A hollow steel post carries lamps and a lidar above a driverless truck. It needs a foot that can be unbolted from the truck's top plate. Datum: the post's centre.

- Post: 172 mm wide and 90 mm deep outside, 3 mm walls.
- Top plate: four tapped M8 holes on a rectangle of 210 × 64 mm, and a cable window of 156 × 72 mm with 10 mm corners.
- Leads and a plug pass through; the window must stay fully open.
- Load: about 25 kg with its centre 600 mm up, braked at 0.27 g, so 40 Nm.
- Bolts are tightened from above with the post in place.
- 300 a year.

This is a flat plate, laser-cut from 7.9 mm mild steel and welded under the post.

It measures 240 × 110 mm. In depth it stands out 10 mm on both sides of the post, which gives the fillet weld a ledge. In width it stands out 34 mm, so that the four 9 mm holes lie beside the post. The bolt heads are 13 mm across and keep 12 mm off the post's wall, enough for a hex key from above.

The load is small: 40 Nm over a hole spacing of 64 mm puts about 310 N on each of two bolts.

The window repeats the one in the top plate, 156 × 72 mm with 10 mm corners. It stays inside the post's walls, so the weld has metal under it all round.

CAD program (CadQuery, mm):

```python
"""Post foot. The post's centre lies at X = 0, Y = 40, and the plate's underside at Z = 0."""

import cadquery as cq

T8 = 7.94
CLEAR = {3: 3.4, 4: 4.5, 5: 5.5, 6: 6.6, 8: 9, 10: 11, 12: 13.5}  # clearance holes, ISO 273 medium
SIDES = (1, -1)
POST_Y = -5
POST_DEPTH = 90
POST_MID = POST_Y + POST_DEPTH / 2
POST_WAY = (156, 72, 10)


def grid(width, height, x=0, y=0):
    return [(x + s * width / 2, y + t * height / 2) for t in SIDES for s in SIDES]


def rounded_plate(width, height, radius):
    """Plate with rounded corners, centred on the post."""
    return (
        cq.Workplane("XY")
        .center(0, POST_MID)
        .rect(width, height)
        .extrude(T8)
        .edges("|Z")
        .fillet(radius)
    )


POST_FOOT_HOLES = grid(210, 64, 0, POST_MID)

foot = rounded_plate(240, POST_DEPTH + 20, 10).cut(rounded_plate(*POST_WAY))

result = foot.cut(
    cq.Workplane("XY").pushPoints(POST_FOOT_HOLES).circle(CLEAR[8] / 2).extrude(T8)
)
```
